The underside of a robot's base has a service opening for a motor and belt. Close it with a removable cover, sealed to IP65.

Origin on the base axis at floor level, x to the rear; all is symmetrical about x. The cover lies in a recess 5.5 mm deep, on foam that steel rings hold at 1 mm. The recess runs from x -87.5 to 144.5. It is 159 mm wide at the front and narrows between x 63.5 and 84.5 to 110. Its front corners have a radius of about 40 mm. The opening inside runs from x -76 to 138 and is 136 mm wide, then 92. M4 threads are at (-81.5, 0), (-40, ±73.5), (35, ±73.5) and (139, ±49.5).

The base stands flat on its foot, so nothing may reach the floor. The cover carries no weight. Yearly need: 300.

Depth decides this cover. Of the 5.5 mm recess the foam takes 1. A 2 mm sheet then leaves 2.5 mm for the screw heads. M4 button heads are 2.2 mm high and end 0.3 mm above the floor. A 3 mm sheet would leave them 0.7 mm proud.

As it only presses on foam, 2 mm of 5052-H32 is enough, and it stands wet floors. The plate is laser cut, deburred and painted, with no other work.

The outline keeps 0.5 mm from the recess all round: 231 mm long, 158 wide at the front and 109 at the rear, with the front corners rounded by 40 mm. It overlaps the opening by 6 mm at the rear end, 8.5 beside the narrow part and about 11 elsewhere, where the foam seals.

Seven 4.5 mm holes match the threads. The longest step between two of them is 107 mm, along the narrowing sides.

The model, in FreeCAD:

```python
"""Bottom plate. The origin is on the base axis; z = 0 is the face on the foam, 4.5 above the floor, and z runs down."""

import math
import FreeCAD as App
import Part
from FreeCAD import Vector

CLEAR = {2.5: 2.9, 3: 3.4, 4: 4.5, 5: 5.5}
HATCH_T = 2
FLOOR_PLATE = [(-87, -79, 40), (63, -79, 25), (84, -54.5, 15), (144, -54.5, 6)]  # one half
FLOOR_SCREWS = [(-81.5, 0), (-40, -73.5), (35, -73.5), (139, -49.5), (139, 49.5), (35, 73.5), (-40, 73.5)]


def both_halves(points):
    """The corners of an outline that is the same on each side of the x axis."""
    return points + [(x, -y, r) for x, y, r in points[::-1]]


def outline(points):
    """A closed line round the corners (x, y, radius) of an anticlockwise polygon."""
    arcs = []
    for a, b, c in zip(points[-1:] + points[:-1], points, points[1:] + points[:1]):
        corner, r = Vector(b[0], b[1], 0), b[2]
        into = (corner - Vector(a[0], a[1], 0)).normalize()
        out = (Vector(c[0], c[1], 0) - corner).normalize()
        half = into.getAngle(out) / 2
        first = corner - into * (r * math.tan(half))
        middle = corner + (out - into).normalize() * (r / math.cos(half) - r)
        last = corner + out * (r * math.tan(half))
        arcs.append((first, middle, last))
    edges = []
    for a, b in zip(arcs, arcs[1:] + arcs[:1]):
        edges.append(Part.Arc(*a).toShape())
        edges.append(Part.LineSegment(a[2], b[0]).toShape())
    return Part.Wire(edges)


plate = Part.Face(outline(both_halves(FLOOR_PLATE))).extrude(Vector(0, 0, HATCH_T))
holes = [Part.makeCylinder(CLEAR[4] / 2, HATCH_T + 2, Vector(x, y, -1)) for x, y in FLOOR_SCREWS]

result = plate.cut(holes)
Part.show(result)
```
